The front lens of a microscope objective needs a holder that also takes the knock when a stage is driven into it. Heights run forward from the shim on which the holder stands.

- It is centred with 0.005 mm of play in a 26.4 mm bore, which ends at 1.1 with a 0.3 mm lead-in.
- A cap's lip, 0.7 thick with a 25.4 mm hole, presses backward on it at 1.4 with 240 N. A cover with a 26 mm hole ends at 3.0.
- Lens: 22 mm across. Its flat front land lies at 7.1; its rear face bulges backward at 17 mm radius, with the vertex at 1.37.
- Light is 20.5 mm wide at that rear face.
- The next lens, 23.6 mm across, can reach past the shim's face, by 0.1 at its rim and 0.4 in the middle.
- Nothing may pass 7.4.
- Collision: 200 N at one point of the rim.
- Tissue and ethanol; 5 to 40 C; 3,000 a year.

A collision must meet metal before glass, so the rim stands 0.3 mm in front of the lens, at 7.4 mm. The force passes down the wall into a 1.4 mm flange, which the cap clamps. At the undercut, 200 N over 64 mm² averages 3 MPa. A knock at one point, though, spreads over only some 11 mm of the 0.85 mm wall there, which makes about 21 MPa; brass yields at over 100 MPa.

The nose is turned from brass. Flange, lens bore and seat are cut in one chucking so that they share an axis, and the flange is diamond-turned to 26.395 mm.

The lens rests on the edge of a 21.2 mm seat, which clears the axial cone. Its 22.1 mm bore leaves 0.05 mm all round for adhesive, fed from a shallow cone at the mouth.

Behind the seat the bore opens to 23.2 mm, with a chamfered mouth that clears the next lens. An undercut keeps the neck off the cap's lip. The outside tapers from 25.2 to 23.8 mm, and all but the fitted diameter is blackened.

The part in FreeCAD (millimetres):

```python
"""Nose."""

import FreeCAD as App
import Part
from FreeCAD import Vector
from math import copysign, sqrt

PARFOCAL, WORKING_DISTANCE = 95, 20
SHOULDER_Z = 5
TIP_Z = SHOULDER_Z + PARFOCAL - WORKING_DISTANCE
EDGE = 0.2
TUBE_BORE = 26.4
RING_L = 9.5
CAP_LIP_Z = 74
NOSE_D, NOSE_TIP_D, NOSE_TAPER_L = 25.2, 23.8, 3
FRONT_LENS_D, FRONT_POLISHED_D, FRONT_LENS_SUNK = 22, 20, 0.3
NOSE_CLEAR_D, NOSE_SEAT_L, NOSE_BORE, NOSE_FLARE_L = 21.2, 0.5, 23.2, 2.5
UNDERCUT_D, UNDERCUT_W, NOSE_MOUTH = 24.9, 0.8, 0.5  # they clear the cap's lip and the singlet's rim
CELL_PLAY = 0.005  # on the diameter; each bore is air-gauged, and its cells are diamond-turned to suit it
CENTRING_PLAY, GLUE_GAP = 0.3, 0.1  # on the diameter
CELL_D, CENTRING_D = (TUBE_BORE - play for play in (CELL_PLAY, CENTRING_PLAY))
LENS_D = 23.6
CLEAR_D = 22.8
REAR_LENS_D = 12
WELL_W, WELL_DEPTH = 0.25, 0.5  # a cone leads each lens in, and leaves a well for the adhesive beside its rim
STACK = {"Nose": 1.4, "Shim": 0.5, "Singlet cell": 3.6, "Centring cell": 11, "First doublet cell": 8.5,
         "Second doublet cell": 7, "Spacer": 18, "Rear cell": 8.5, "Retaining ring": RING_L}  # lengths (the nose's flange only)
STACK_Z = {name: CAP_LIP_Z - sum(list(STACK.values())[:k + 1]) for k, name in enumerate(STACK)}
FACES = [(-38.3, 4.4), (-17, 1.2),  # front meniscus
         (255, 3.6), (-39.1, 0.3),  # singlet
         (72, 5), (-25.7, 1.6), (31.5, 4.5), (-64, 0.3),  # triplet
         (67, 1.5), (25.9, 4.7), (-119, 0.3),  # first doublet
         (22.1, 5.5), (-72, 1.7), (190, 21.3),  # second doublet
         (-38.9, 2), (-14.2, 3), (12.5, 0)]  # negative rear doublet
POLISHED_D = {0: FRONT_POLISHED_D, 13: 22, 16: 10}  # hollow faces that end in a flat land
FLUORIDE = "calcium fluoride crystal"
LENSES = {  # its front face, diameter, six-digit glass code or crystal, grams
    "Front lens": (0, FRONT_LENS_D, 651559, 4.6),
    "Singlet lens": (2, LENS_D, FLUORIDE, 3.6),
    "Triplet front lens": (4, LENS_D, 497816, 5.0),
    "Triplet middle lens": (5, LENS_D, 638424, 5.8),
    "Triplet rear lens": (6, LENS_D, FLUORIDE, 3.9),
    "First doublet front lens": (8, LENS_D, 638424, 3.3),
    "First doublet rear lens": (9, LENS_D, FLUORIDE, 4.2),
    "Second doublet front lens": (11, LENS_D, FLUORIDE, 4.7),
    "Second doublet rear lens": (12, LENS_D, 517642, 2.6),
    "Rear doublet front lens": (14, REAR_LENS_D, 847238, 0.6),
    "Rear doublet rear lens": (15, REAR_LENS_D, 618634, 1.7)}
CELLS = {  # outside diameter, clear diameter of its seat, its lenses from the seat forward
    "Nose": (CELL_D, NOSE_CLEAR_D, ["Front lens"]),
    "Singlet cell": (CELL_D, CLEAR_D, ["Singlet lens"]),
    "Centring cell": (CENTRING_D, CLEAR_D, ["Triplet rear lens", "Triplet middle lens", "Triplet front lens"]),
    "First doublet cell": (CELL_D, CLEAR_D, ["First doublet rear lens", "First doublet front lens"]),
    "Second doublet cell": (CELL_D, POLISHED_D[13], ["Second doublet rear lens", "Second doublet front lens"]),
    "Rear cell": (CELL_D, POLISHED_D[16], ["Rear doublet rear lens", "Rear doublet front lens"])}


def sag(face, d):
    """How far an optical face lies behind its vertex at diameter d."""
    radius, d = FACES[face][0], min(d, POLISHED_D.get(face, d))
    return radius - copysign(sqrt(radius ** 2 - d ** 2 / 4), radius)


def vertex_z(face):
    return TIP_Z - FRONT_LENS_SUNK + sag(0, FRONT_LENS_D) - sum(t for _, t in FACES[:face])


def lens_bore(cell, length):
    """The corners of a cell's bore from its mouth to the edge of its seat, as (diameter, height over its rear face)."""
    _, clear_d, lenses = CELLS[cell]
    (rear, d), front = LENSES[lenses[0]][:2], LENSES[lenses[-1]][0]
    seat = round(vertex_z(rear + 1) - sag(rear + 1, clear_d) - STACK_Z[cell], 2)
    well = round(min(length, vertex_z(front) - sag(front, d) - STACK_Z[cell]) - WELL_DEPTH, 1)
    bore = d + GLUE_GAP
    return [(bore + 2 * WELL_W, length), (bore, well), (bore, seat), (clear_d, seat)]


def section(*corners):
    """The half section of a turned piece, from corners given as (diameter, height)."""
    points = [Vector(d / 2, 0, z) for d, z in corners]
    return Part.Face(Part.makePolygon(points + points[:1]))


def rim(part, d, z):
    """The round edge of diameter d at height z."""
    return [e for e in part.Edges if isinstance(e.Curve, Part.Circle)
            and abs(2 * e.Curve.Radius - d) < 1e-4 and abs(e.Curve.Center.z - z) < 1e-4]


length, flange = TIP_Z - STACK_Z["Nose"], STACK["Nose"]
bore = lens_bore("Nose", length)
throat = bore[-1][1] - NOSE_SEAT_L
profile = section((NOSE_BORE, 0), (CELL_D, 0), (CELL_D, flange),
                  (UNDERCUT_D, flange), (UNDERCUT_D, flange + UNDERCUT_W), (NOSE_D, flange + UNDERCUT_W),
                  (NOSE_D, length - NOSE_TAPER_L), (NOSE_TIP_D, length),
                  *bore, (NOSE_CLEAR_D, throat), (NOSE_BORE, throat - NOSE_FLARE_L))
nose = profile.revolve(Vector(0, 0, 0), Vector(0, 0, 1), 360)
nose = nose.makeChamfer(NOSE_MOUTH, rim(nose, NOSE_BORE, 0))
nose = nose.makeChamfer(EDGE / 2, rim(nose, CELL_D, 0) + rim(nose, CELL_D, flange) + rim(nose, NOSE_TIP_D, length))

result = nose
Part.show(result)
```
